This former carries a relay's winding: 3,000 turns of enamelled wire, 0.09 over the enamel, no more than 8.6 across. Zero is the upper face of the iron frame's foot, on the core's axis; x points away from the frame's upright.

The core's shank is 3.6, and its 6.7 head has its underside at 18.6. The former must sit firmly against that head. The foot is 1.6 thick and ends in a toe 5.1 wide, from x 3.05 to 5.15, which is there to stop rotation.

Two coil pins, 0.3 × 0.5, stand at x 4.85, y ±3.75. Each has barbs and a 1.1-wide collar whose underside belongs at -0.2. The base's floor lies at -1.6; down there its side walls are 9.0 apart and its end wall is at x 5.45. The upright's inner face is at x -5.65, and near the top the cover's walls are 10.6 apart. The coil gets hot and its pins are dip soldered. Make 5,000,000 a year.

Soldering heat and thin walls call for glass-filled V-0 PBT, injection moulded with two slides that form the winding space.

The tube is 5.3 mm outside, with a bore that opens from 3.7 mm at mid-height for draft. Between the flanges there is room 16.65 mm long and 1.65 mm deep, 27.5 mm². The wire fills 3,000 × π/4 × 0.09² = 19.1 mm², or 69 %, which allows for uneven layers. The top flange is 10.5 mm across and cut flat to 10 mm, so it clears the cover by 0.3 mm a side.

Two pin sockets reach down astride the toe with 0.05 mm a side. A V at the top of each leads the pin in and seats its collar. A groove 0.3 mm deep in the lower flange takes the winding's inner end. Three pips underneath crush on the foot and press the former up against the core's head. They are moulded 0.3 mm high: at 0.15 mm they would, with the 18.45 mm body, only just fill the 18.6 mm under the head and press on nothing. Body and pips together measure 18.75 mm, so staking the core crushes the pips by 0.15 mm.

CAD program (OpenSCAD, mm):

```openscad
/*
Bobbin. Origin on the axis, under the lower flange, 0.15 above the upper face of the frame's foot.

Constants in _Z and _ZS are heights above the board, which lies 3.3 below that face.
Those in _X, except LEAD_X, and the SOCKET_ pair count from the relay's middle, 7.45 from the axis.
*/

$fn = 96;
eps = 0.01;

LENGTH = 29;
DRAFT = 0.5;  // of the mouldings' walls
ROOT_R = 0.2;  // of their inside corners
BITE = 0.15;  // by which the pips crush
PLAY = 0.2;  // of what moves, a side
FIT = 0.05;  // of what is pushed together, a side
PIN_Y = 3.75;
FIXED_X = -12.7;
COIL_PIN_X = FIXED_X + 25;
PIN_T = 0.3;
COIL_PIN_W = 0.5;
FLOOR_Z = 1.7;
YOKE_T = 1.6;
CORE_X = 7.45;
POLE_Z = 22.3;
POLE_T = 0.4;
CORE_D = 3.6;
TOE_W = 5.1;
CORE_Z = FLOOR_Z + YOKE_T;
PIP_D = 0.5;
PIP_H = 0.15;
BOBBIN_Z = CORE_Z + PIP_H;
BOBBIN_H = POLE_Z - POLE_T - BOBBIN_Z;
FLANGE_D = 10.5;
FLANGE_T = 0.8;  // thick enough to fill
FLANGE_RIM = 0.6;
FLANGE_W = 10;
TUBE_D = 5.3;
LOWER_D = 9.2;
LOWER_W = 8.8;
LOWER_T = 1;
// groove for the winding's inner end
LEAD_X = 3.15;
LEAD_W = 0.5;
LEAD_H = 0.3;
SOCKET_FROM = COIL_PIN_X - 1.5;
SOCKET_TO = COIL_PIN_X + 0.5;
WINDING_D = 8.6;
COLLAR_W = 1.1;
COLLAR_ZS = [3.1, 3.6];

crushed = false;  // as moulded; true gives the part as it sits in the relay

bore = CORE_D / 2 + FIT;
tube = TUBE_D / 2;
under = BOBBIN_H - FLANGE_T;
slit = PIN_T + FIT / 2;
mouth = bore + BOBBIN_H / 2 * tan(DRAFT);
pin_x = COIL_PIN_X - CORE_X;
sole = FLOOR_Z + PLAY - BOBBIN_Z;
seat = COLLAR_ZS[0] - BOBBIN_Z;
key = TOE_W / 2 + FIT;
pip_h = crushed ? PIP_H : PIP_H + BITE;

function arc(x, y, r, from, to) =
    [for (a = [from : -360 / $fn : to]) [x + r * cos(a), y + r * sin(a)]];

module lower_flange() {
    linear_extrude(LOWER_T)
        difference() {
            intersection() {
                union() {
                    circle(d = LOWER_D);
                    translate([0, -LOWER_W / 2])
                        square([SOCKET_TO - CORE_X, LOWER_W]);
                }
                square([LENGTH, LOWER_W], center = true);
            }
            circle(r = tube - eps);
        }
}

// the pins' two sockets stand astride the yoke's toe
module socket() {
    translate([SOCKET_FROM - CORE_X, 0, 0])
        rotate([90, 0, 90])
            linear_extrude(SOCKET_TO - SOCKET_FROM)
                polygon([
                    [key, eps], [key, sole + 0.3], [key + 0.3, sole],
                    [LOWER_W / 2, sole], [LOWER_W / 2, eps]
                ]);
}

module pin_slit() {
    translate([pin_x - slit / 2, PIN_Y - (COIL_PIN_W + FIT / 2) / 2, sole - eps])
        cube([slit, COIL_PIN_W + FIT / 2, -sole + eps]);
}

// a V on each leads the pin in and seats its collar; over its low lip the post points outward for winding
module collar_seat() {
    translate([pin_x, PIN_Y + FIT, 0])
        rotate([90, 0, 0])
            linear_extrude(COLLAR_W + 2 * PLAY, center = true)
                polygon([
                    [-slit / 2, seat], [slit / 2, seat], [0.25, seat + 0.3], [1, seat + 0.3],
                    [1, LOWER_T + eps], [-0.5, LOWER_T + eps], [-0.5, LOWER_T]
                ]);
}

module lead_groove() {
    translate([LEAD_X - LEAD_W / 2, -LOWER_W / 2 - eps, LOWER_T - LEAD_H])
        cube([LEAD_W, LOWER_W + 2 * eps, LEAD_H + eps]);
}

// tube and top flange
module tube_and_flange() {
    intersection() {
        rotate_extrude()
            polygon(concat(
                [[mouth, 0], [tube, 0], [tube, LOWER_T - eps], [tube + ROOT_R, LOWER_T - eps]],
                arc(tube + ROOT_R, LOWER_T + ROOT_R, ROOT_R, 270, 180),
                arc(tube + ROOT_R, under - ROOT_R, ROOT_R, 180, 90),
                [
                    [WINDING_D / 2, under], [FLANGE_D / 2, BOBBIN_H - FLANGE_RIM],
                    [FLANGE_D / 2, BOBBIN_H], [mouth, BOBBIN_H], [bore, BOBBIN_H / 2]
                ]
            ));
        translate([-LENGTH / 2, -FLANGE_W / 2, -eps])
            cube([LENGTH, FLANGE_W, BOBBIN_H + 2 * eps]);
    }
}

module pip() {
    rotate_extrude()
        polygon([
            [0, -pip_h], [PIP_D / 2 - pip_h * tan(30), -pip_h],
            [PIP_D / 2, 0], [PIP_D / 2, eps], [0, eps]
        ]);
}

module bobbin() {
    difference() {
        union() {
            lower_flange();
            socket();
            mirror([0, 1, 0]) socket();
        }
        for (side = [0, 1])
            mirror([0, side, 0]) {
                pin_slit();
                collar_seat();
            }
        lead_groove();
    }

    tube_and_flange();

    // three pips crush on the yoke as the core is staked, and hold the bobbin up against the pole head
    for (a = [0, 120, 240])
        rotate(a) translate([tube, 0, 0]) pip();
}

bobbin();
```
